Four arm roots of a quadcopter are clamped under this deck, which also carries the electronics and the tail. 10,000 a year. Datum: middle of the aircraft, y toward the tail; mm.

- Posts on top, M3 from below: (±9.5, -28), (±9.5, 43), (±10, 106). Taken pair by pair, they press down with up to 108, 80 and 27 N.
- M3 screws from below must find a thread at (±9.5, 28) and (±15.25, ±15.25).
- 2.5 pins rise from the arms at (±4.5, ±22) and (±17.5, ±29), and must slip in.
- Video transmitter: M2 from below at (±10, 66.5) and (±10, 86.5); it needs air.
- A capacitor, 10 in diameter, lies from y = 30.5 to 50.5 with its axis 2.5 above the top face.
- The board above the middle needs air.
- Each motor lifts with 42 N, 171 outside the root.

The tail load sets the thickness. At y = 43 the capacitor's slot and two screw holes leave about 21 mm of width. There, 27 N x 63 mm gives 30 MPa in 4 mm sheet and 54 MPa in 3 mm. I allow phenolic laminate 50 MPa for a lasting load, so the plate is 4 mm, routed to its outline. The clamp at the arms is to be tested.

The capacitor sinks into a slot 10.8 mm wide and 22 mm long, which leaves room beside it for adhesive. A 10 mm hole and a 20 x 10 mm slot bring air to the board and the transmitter.

An M3 thread cut in laminate soon wears out, so six holes are 4.2 mm for knurled steel nuts. Their edges stay square for the knurl to cut into. Pin holes are 2.6 mm and post holes 3.2 mm, chamfered on the underside, where pins and screws enter.

The model, in build123d:

```python
"""Upper plate."""

from build123d import *

UPPER_T = 4
M3_HOLE, M2_HOLE, LEAD_IN = 3.2, 2.2, 0.3
PRESS_HOLE = 4.2
ROOT_SCREW = (9.5, 28)
MID_POST = (9.5, 43)
TAIL_POST = (10, 106)
STACK_PITCH = 30.5  # standard 30.5 x 30.5 flight stack
WAIST = 22  # half the width of the plates beside the stack
AIR_HOLE = 10  # under the speed controller
DOWELS = [(4.5, 22), (17.5, 29)]
DOWEL_D = 2.5
DOWEL_PLAY = 0.1
CAP_L = 20
CAP_Y = 30.5
CAP_SLOT = 10.8
VTX_Y = 76.5
VTX_PITCH = 20


def outline(corners):
    """A face through corners (x, y, radius)."""
    with BuildSketch() as sketch:
        with BuildLine():
            FilletPolyline([c[:2] for c in corners], radius=[c[2] for c in corners], close=True)
        make_face()
    return sketch.sketch


def both_sides(half):
    return half + [(-x, y, r) for x, y, r in reversed(half)]


def pair(point):
    return [(-point[0], point[1]), point]


def four(point):
    return pair((point[0], -point[1])) + pair(point)


STACK_SCREW = (STACK_PITCH / 2, STACK_PITCH / 2)
FRONT_POST = (ROOT_SCREW[0], -ROOT_SCREW[1])
DOWEL_PLACES = [p for dowel in DOWELS for p in four(dowel)]
VTX_SCREWS = [(x, VTX_Y + y) for x, y in four((VTX_PITCH / 2, VTX_PITCH / 2))]


def lead_in(diameter):
    """The sizes of a through hole with a chamfered mouth."""
    return diameter / 2, diameter / 2 + LEAD_IN, None, 90


def mouths(points, z, down=False):
    """Places on the face at that height, which looks up or down."""
    return [Location((*p, z), (180 * down, 0, 0)) for p in points]


lobes = [(25, -33.5, 5), (24, -25, 5), (WAIST, -19, 8), (WAIST, 20, 8), (28, 27, 5), (27, 37, 5), (18, 42, 10)]
tail = [(17.5, 56, 40), (13.5, 82, 40), (13.5, 111, 4)]
with BuildPart() as plate:
    with BuildSketch():
        add(outline(both_sides(lobes + tail)))
        Circle(AIR_HOLE / 2, mode=Mode.SUBTRACT)
        with Locations((0, CAP_Y + CAP_L / 2)):
            RectangleRounded(CAP_SLOT, CAP_L + 2, 2.2, mode=Mode.SUBTRACT)  # the capacitor lies in it
        with Locations((0, VTX_Y)):
            SlotOverall(20, 10, rotation=90, mode=Mode.SUBTRACT)  # air to the transmitter
        with Locations(*pair(ROOT_SCREW), *four(STACK_SCREW)):
            Circle(PRESS_HOLE / 2, mode=Mode.SUBTRACT)  # square-edged, for the knurl to cut into
        with Locations(VTX_SCREWS):
            Circle(M2_HOLE / 2, mode=Mode.SUBTRACT)
    extrude(amount=UPPER_T)
    with Locations(mouths(pair(FRONT_POST) + pair(MID_POST) + pair(TAIL_POST), 0, down=True)):
        CounterSinkHole(*lead_in(M3_HOLE))
    with Locations(mouths(DOWEL_PLACES, 0, down=True)):
        CounterSinkHole(*lead_in(DOWEL_D + DOWEL_PLAY))

result = plate.part
```
